Above the round ear disc of a toy bulldog hangs a folded ear, which gives the head its character. Design the left one; 100,000 are needed a year.

1. Datum: the disc's centre on the flat cheek. The disc is 46 mm across. It is 0.6 mm high at its edge and rises to 7.5 mm at a radius of 15.3 mm.
2. A slot through the 1.8 mm cheek is centred 36.1 mm above the datum, 8.7 mm long and 3.8 mm high at its ends. Its upper and lower edges each open by 3° toward the middle of its length, where it is 4.3 mm high.
3. The head's front and rear shells meet at the middle of the slot's length, so each holds half of it. The ear goes in before they close.
4. The ear must hang down over the disc's upper edge without touching it.
5. Children will pull its lower edge outward with 30 N.
6. No fastener may show.

Because the slot is split between two shells, the ear can be trapped and needs no screw. Its root passes through the cheek and turns up 1.8 mm behind the wall as a hook. The front shell takes half of it, and the rear shell closes the rest.

I mould it in black ABS, with the gate on the hook, where the head hides it. The flap is 17 mm wide. It stands 8 mm out from the cheek, then folds down. With 3.2 mm of thickness, 4.8 mm stays free behind it, enough for the disc's low edge. It tilts 10° down toward the tail, and its outer edges are rounded by 1 mm.

The root is the weak section. A 30 N pull 16 mm below it gives 480 N mm on a section 8.5 × 3.5 mm, about 28 MPa. ABS bears that. If the root ended at the hook, the slot would have to take the same moment over only 1.8 mm of wall, at least 267 N on each edge. It can't: the pull swings the hook away from the wall, and even if each edge bears along the whole root and over half the wall, 533 N on 8.5 × 0.9 mm make 70 MPa. ABS yields at about 45 MPa, so the edges give way below 20 N.

So the root runs on to 14 mm behind the cheek's inner face. The pull presses its end down, onto a rib 12.5 mm behind that face. That leaves 480 / 12.5 = 38 N on slot and rib. The slot's upper edge slopes, but even if it bears on only 1 mm at each end of the root and over half the wall, that makes 21 MPa.

I ask the rear shell's designer for this rib, on top of the upper screw tower that passes under the root's end. It is 1.2 mm wide and 1.8 mm high, and its top lies 34.4 mm above the datum, 0.1 mm under the root. It starts 5 mm in front of the seam and runs back to the shell's wall, so that it leaves the mould. The root can't turn down to the tower itself, because such a foot would lock behind the flap in the ear's mould. The tower is screwed to the front shell 17.5 mm ahead of the seam, and 38 N bend it with less than 18 MPa. The pull still has to be tested.

The model, in FreeCAD:

```python
"""Left ear flap, in the toy's coordinates: X toward the tail, Y to its right, Z up. The disc's centre on the cheek is at (-22.5, -32.3, 128.3)."""

import math
import FreeCAD as App
import Part
from FreeCAD import Vector

X = Vector(1, 0, 0)
Y = Vector(0, 1, 0)
Z = Vector(0, 0, 1)
WALL = 1.8  # head and torso
DRAFT = 1
EAR = (-22.5, 128.3)  # (x, z) of the ear discs; the head parts at this x
CHEEK_Y = 32.3
FLAP_ROOT = (8.5, 162.6, 166.2)  # length, bottom, top
FLAP_TOP = (-27, 166)  # (x, z) of its front corner
FLAP_TILT = 10
FLAP_SIDE = [(0, 1), (17, 1), (17, -3.5, 8), (14.2, -15.3, 1.5), (2.8, -14.7, 1.5), (0, -5, 8)]  # from that corner, before the tilt
FLAP_OUT, FLAP_T, FLAP_BLEND = 8, 3.2, 1
FLAP_REST = 18  # from the head's middle to the rear shell's rib, which bears the root's end


def figure(corners, origin, x_dir, y_dir, inset=0):
    """A wire through convex corners (u, v) or (u, v, radius), moved inward by the inset."""
    points = [origin + x_dir * c[0] + y_dir * c[1] for c in corners]
    bends = []
    for i, corner in enumerate(corners):
        back = (points[i - 1] - points[i]).normalize()
        ahead = (points[(i + 1) % len(points)] - points[i]).normalize()
        angle = back.getAngle(ahead)
        inward = (back + ahead) * (1 / math.sin(angle))
        point = points[i] + inward * inset
        if len(corner) == 3:
            radius = corner[2] - inset
            reach = radius / math.tan(angle / 2)
            middle = point + inward * radius - (back + ahead).normalize() * radius
            bends.append((point + back * reach, middle, point + ahead * reach))
        else:
            bends.append((point,))
    edges = []
    for i, bend in enumerate(bends):
        if len(bend) == 3:
            edges.append(Part.Arc(*bend).toShape())
        edges.append(Part.LineSegment(bend[-1], bends[(i + 1) % len(bends)][0]).toShape())
    return Part.Wire(edges)


def flap_frame():
    """At the left flap's front corner: X along its fold, Y up, Z outward."""
    turn = App.Rotation(Y, FLAP_TILT) * App.Rotation(X, 90)
    return App.Placement(Vector(FLAP_TOP[0], -CHEEK_Y, FLAP_TOP[1]), turn)


def flap_fold(inset):
    """The fold's body in the flap's frame, inset from its outside."""
    base = -3 if inset else 0
    profile = [(-inset, base), (-inset - 1.2 + 0.15 * inset, FLAP_OUT - inset, 5 - inset), (-25, FLAP_OUT - inset + 0.3), (-25, base)]
    return Part.Face(figure(profile, X * -5, Y, Z)).extrude(X * 26)


def make_left_ear_flap():
    length, bottom, top = FLAP_ROOT
    inside, end = WALL - CHEEK_Y + 0.15, 1.5 - FLAP_REST

    height = FLAP_OUT + 1
    side = Part.makeLoft([
        figure(FLAP_SIDE, Vector(0, 0, 0), X, Y),
        figure(FLAP_SIDE, Z * height, X, Y, height * math.tan(math.radians(2))),
    ], True, True)
    flap = flap_fold(0).common(side)

    # the rim of the outside, without the creases along the fold and the edges that start at the base
    rim = [
        e for e in flap.Edges
        if abs(e.Vertexes[0].Y - e.Vertexes[-1].Y) > 0.01
        and all(v.Z > 0.01 or v.Y > -0.01 for v in e.Vertexes)
    ]
    flap = flap.makeFillet(FLAP_BLEND, rim)
    flap = flap.cut(flap_fold(FLAP_T))
    flap = flap.transformed(flap_frame().toMatrix())

    root = [(-CHEEK_Y - 2.4, bottom - 0.05), (-CHEEK_Y - 2.4, top - 0.1), (inside, top), (inside, top + 1.8), (inside + WALL, top + 1.8), (inside + WALL, top), (end, top - 0.2), (end, bottom + 0.25)]  # hooks behind the cheek, and runs on over the rib
    points = [Vector(EAR[0] - length, y, z) for y, z in root]
    hook = Part.Face(Part.makePolygon(points + points[:1])).extrude(X * (2 * length))

    # the root narrows toward the head's middle
    wide = (length + 0.1) / 2
    narrow = wide - 20 * math.tan(math.radians(DRAFT))
    y = -CHEEK_Y - 3
    points = [
        Vector(EAR[0] - wide, y, top - 10),
        Vector(EAR[0] + wide, y, top - 10),
        Vector(EAR[0] + narrow, y + 20, top - 10),
        Vector(EAR[0] - narrow, y + 20, top - 10),
    ]
    taper = Part.Face(Part.makePolygon(points + points[:1])).extrude(Z * 20)
    return flap.fuse(hook.common(taper)).removeSplitter()


result = make_left_ear_flap()
Part.show(result)
```
